The battery of a small multirotor rides on top of the hub, above the flight controller, and is changed after every flight of about ten minutes. Design the tray it lies on.

Measured from the tray's centre, x across the aircraft:
- four posts below with M3 threads at (±39, ±38)
- pack 150 x 46 x 31 mm, 0.4 kg, lying along x
- a hook-and-loop strap, 25 mm wide and 1.5 mm thick, holds the pack down on the tray
- a self-adhesive non-slip rubber pad, 100 x 40 x 1 mm, its length along x, is stuck to the middle of the tray under the pack
- an aerial socket with an M4 stud stands at (0, 54)
- propeller tips pass 210 mm from the centre

A hard landing presses the pack down with about 65 N. Keep the weight low, as it sits at the top of the aircraft. Dry outdoor use. 200 trays a year.

The posts, the strap and the aerial lie within 55 mm of the tray's centre, so a disc of 126 mm is enough and leaves about 7 mm of material outside the post and aerial holes. The pack overhangs at both ends, which leaves its leads free.

Two slots, 29 x 4 mm, take the strap. Their inner edges lie 23 mm from the centre, exactly the pack's half-width, so the strap runs straight down its sides and pulls it onto the tray without sideways slack. The tray has no end stops: lengthwise the pack is held only by its grip on the rubber pad and the strap, so the strap must be pulled tight.

The plate is 2 mm phenolic laminate, routed in one setting. Twelve windows with 2 mm corner radii take weight out. They leave a 6 mm rib along the pack's middle and diagonal ribs about 5.5 mm wide. Four 4 mm holes and four short slots lie towards the ends.

The part in CadQuery (millimetres):

```python
"""Battery tray."""

import cadquery as cq

THICK = 2
M3_CLEAR = 3.2
M4_CLEAR = 4.2
TRAY_POST = (39, 38)
TRAY_D = 126
TRAY_WINDOWS = (((17, 3), (34, 3), (17, 24)), ((37, 8), (37, 27), (22, 27)), ((8, 34), (29, 34), (29, 44), (8, 54)))  # one quarter
TRAY_HOLE, TRAY_SLOT, TRAY_HOLE_D, TRAY_SLOT_L = (54, 14), (45, 14), 4, 8
PACK = (150, 46, 31)
STRAP_SLOT_W = 4
PACK_STRAP_W = 25
ANTENNA_Y = 54


def corners(x, y):
    return [(-x, -y), (x, -y), (x, y), (-x, y)]


window = cq.Workplane("XY")
for points in TRAY_WINDOWS:
    window = window.polyline(points).close()
window = (
    window.extrude(THICK)
    .edges("|Z")
    .fillet(2)
    .mirror("YZ", union=True)
    .mirror("XZ", union=True)
)

tray = (
    cq.Workplane("XY")
    .circle(TRAY_D / 2)
    .pushPoints(corners(*TRAY_HOLE))
    .circle(TRAY_HOLE_D / 2)
    .pushPoints(corners(*TRAY_SLOT))
    .slot2D(TRAY_SLOT_L, TRAY_HOLE_D)
    .pushPoints([(0, side * (PACK[1] + STRAP_SLOT_W) / 2) for side in (-1, 1)])
    .slot2D(PACK_STRAP_W + STRAP_SLOT_W, STRAP_SLOT_W)
    .pushPoints(corners(*TRAY_POST))
    .circle(M3_CLEAR / 2)
    .pushPoints([(0, ANTENNA_Y)])
    .circle(M4_CLEAR / 2)
    .extrude(THICK)
)

result = tray.cut(window)
```
